The rear end of an aircraft's roof frame is an open U that can rack sideways when the rotors yaw the craft. It needs bracing in plan.

Two 6061 rails, each 35 mm wide, run fore and aft with 220 mm between their inner faces. They end on the forward face of a cross member 50 mm wide, which is the datum. All three top faces are level with each other, and the space above them is free. Rotor arms are fixed to the cross member's ends. The worst yaw torque from all the rotors is 140 N m, and the rear arms bring in half of it.

Keep it light, for it sits high and far back. One per aircraft, 20 a year.

The load is small: 70 N m over the 255 mm between rail centres is a couple of 275 N. Sheet of 2 mm carries that easily, so I laser-cut one flat plate of 5052 and lay it on top of the three tubes.

It laps 18 mm onto each rail and 16 mm onto the cross member. That leaves bare tube beside every edge for a fillet weld.

Racking is resisted at the corners, so the metal goes there. Each side reaches 333 mm forward along its rail and tapers towards the front. In the middle only a band remains, which ends 69 mm ahead of the cross member and joins the two corners into one piece. Four slanted slots, 14 mm wide, lighten the corners further.

The model, in CadQuery:

```python
"""Roof gusset.

x runs aft, and the forward face of the cross member lies at x = 869. y = 0 is midway between the rails, and z = 0 is the top of the tubes.
"""

import math
import cadquery as cq

PANEL = 2


def whole(half):
    """A plan from its left half, which starts and ends on the centre line."""
    return [*half[1:-1], *[(x, -y) for x, y in half[-2:0:-1]]]


def slot(a, b, width):
    (x0, y0), (x1, y1) = a, b
    return (
        cq.Workplane("XY")
        .center((x0 + x1) / 2, (y0 + y1) / 2)
        .slot2D(math.dist(a, b) + width, width, math.degrees(math.atan2(y1 - y0, x1 - x0)))
        .extrude(PANEL)
    )


plan = whole([(800, 0), (800, -22), (536, -112), (536, -128), (885, -128), (885, 0)])

blank = (
    cq.Workplane("XY")
    .polyline(plan)
    .close()
    .extrude(PANEL)
    .edges(cq.selectors.BoxSelector((799, -23, 0.5), (801, 23, 1.5)))
    .edges("|Z")
    .fillet(10)
)

for hand in (-1, 1):
    for x0, y0, x1, y1 in ((640, 99, 810, 42), (735, 98, 820, 70)):
        blank = blank.cut(slot((x0, hand * y0), (x1, hand * y1), 14))

result = blank
```
